In the wheel drive of a floor robot, this piece takes the motion from one gear to the next on a fixed steel pin 2 mm across. Each robot has two drives, so 120,000 are needed a year.

- Input: a nylon pinion, module 0.6, 12 teeth, profile shift +0.3, centre 18 mm away. It lies 7.0 to 13.6 mm from the case's inner face.
- Output: a glass-filled nylon wheel, module 0.8, 48 teeth, shift -0.3, centre 24 mm away, lying at 2.8 to 8.3 mm.
- Reduction from the input pinion to this piece: 4:1.
- Bosses of the case at 2.15 and of its cover at 13.45 mm limit it endways. A lip of the cover comes down to 13.4 mm, and in to 14.6 mm from the pin's axis.
- Torque 0.055 N m in steady work, 0.25 N m at the peak; about 340 rpm.
- Pressure angle 20 degrees. Little noise; no oiling in service.

A 4:1 input from 12 teeth needs 48 teeth of module 0.6. The output at 24 mm needs 12 teeth of module 0.8. Both are moulded as one piece, so no joint between them has to carry the torque.

The material is acetal. It slides on steel without oil, and against the plain nylon pinion it wears less than acetal on acetal. The glass fibres of the output wheel scour acetal, though. The teeth there need grease once, at assembly, and a life run must still show that they last.

The wheel is 4.5 mm wide and the pinion 6.5 mm. The total of 11 mm leaves 0.3 mm between the bosses, and the pinion covers the full 5.5 mm of its mate. At the peak the pinion's teeth carry 250 / 4.8 = 52 N. With a form factor of 0.3 that is 52 / (5.5 x 0.8 x 0.3) = 39 MPa, acceptable for a short peak in acetal. A shift of +0.3 thickens the roots of the 12 teeth, and the wheel has -0.3 to keep the centre distance.

The wheel is cored to a 2.2 mm web, so that it cools evenly and stays round. The bore is 2.1 mm.

The wheel's tips have a 0.5 mm chamfer at its flat face, for the sake of the cover's lip. They stand 14.8 mm from the axis, so the lip would overlap square tips by 0.2 mm, and they would touch it 0.05 mm before the piece meets the cover's boss. With the chamfer they clear the lip by about 0.2 mm, even when the piece lies against that boss. At the pitch circle the teeth keep 4.4 of their 4.5 mm.

The part in CadQuery (millimetres):

```python
"""Second gear. z = 0 is the wheel's flat face, 13.3 mm from the case's inner face; +z points back toward that face."""

from math import acos, cos, degrees, pi, radians, sin, tan
import cadquery as cq

WHEEL_STAGES = ((0.5, 12, 44), (0.6, 12, 48), (0.8, 12, 48))
SHIFT, BACKLASH, PRESSURE_ANGLE, GEAR_BORE = 0.3, 0.16, 20, 2.1


def polar(r, angle):
    return r * cos(radians(angle)), r * sin(radians(angle))


def teeth(module, count, shift, z=0):
    """Involute teeth, one of them along +x; each flank is an arc through three points of the involute."""
    pitch, pressure = module * count / 2, radians(PRESSURE_ANGLE)
    base, tip, root = pitch * cos(pressure), pitch + module * (1 + shift), pitch - module * (1.25 - shift)
    thick = (pi / 2 + 2 * shift * tan(pressure) - BACKLASH / 2) / count + tan(pressure) - pressure
    flank = [(r, degrees(thick - tan(acos(base / r)) + acos(base / r))) for r in (base, 0.55 * base + 0.45 * tip, tip)]
    profile = cq.Workplane("XY", origin=(0, 0, z))
    for k in range(count):
        a = 360 * k / count
        rise, fall = [polar(r, a - half) for r, half in flank], [polar(r, a + half) for r, half in flank[::-1]]
        start, end = polar(root, a - flank[0][1]), polar(root, a + flank[0][1])
        profile = profile.lineTo(*start) if k else profile.moveTo(*start)
        profile = (
            profile.lineTo(*rise[0])
            .threePointArc(rise[1], rise[2])
            .lineTo(*fall[0])
            .threePointArc(fall[1], fall[2])
            .lineTo(*end)
        )
    return profile.close()


def turned(*profile):
    """A profile of (r, z) points, revolved about z."""
    return cq.Workplane("XZ").polyline(profile).close().revolve(360, (0, 0, 0), (0, 1, 0))


wheel = WHEEL_STAGES[1]
wheel_w = 4.5
small = WHEEL_STAGES[2]
small_w = 6.5

rim, hub = wheel[0] * (wheel[2] / 2 - 1.25 - SHIFT) - 1.6, small[0] * (small[1] / 2 + 1 + SHIFT) + 0.4
tip, bevel = wheel[0] * (wheel[2] / 2 + 1 - SHIFT), 0.5  # the bevel keeps the wheel's tips off the cover's lip

result = (
    teeth(wheel[0], wheel[2], -SHIFT)
    .extrude(wheel_w)
    .union(teeth(small[0], small[1], SHIFT, z=wheel_w).extrude(small_w))
    .cut(turned((hub, wheel_w), (hub + 0.2, 2.2), (rim - 0.2, 2.2), (rim, wheel_w)))
    .cut(turned((tip - bevel - 0.1, -0.1), (tip + 0.1, -0.1), (tip + 0.1, bevel + 0.1)))
    .faces("<Z")
    .workplane(origin=(0, 0, 0))
    .hole(GEAR_BORE)
)
```
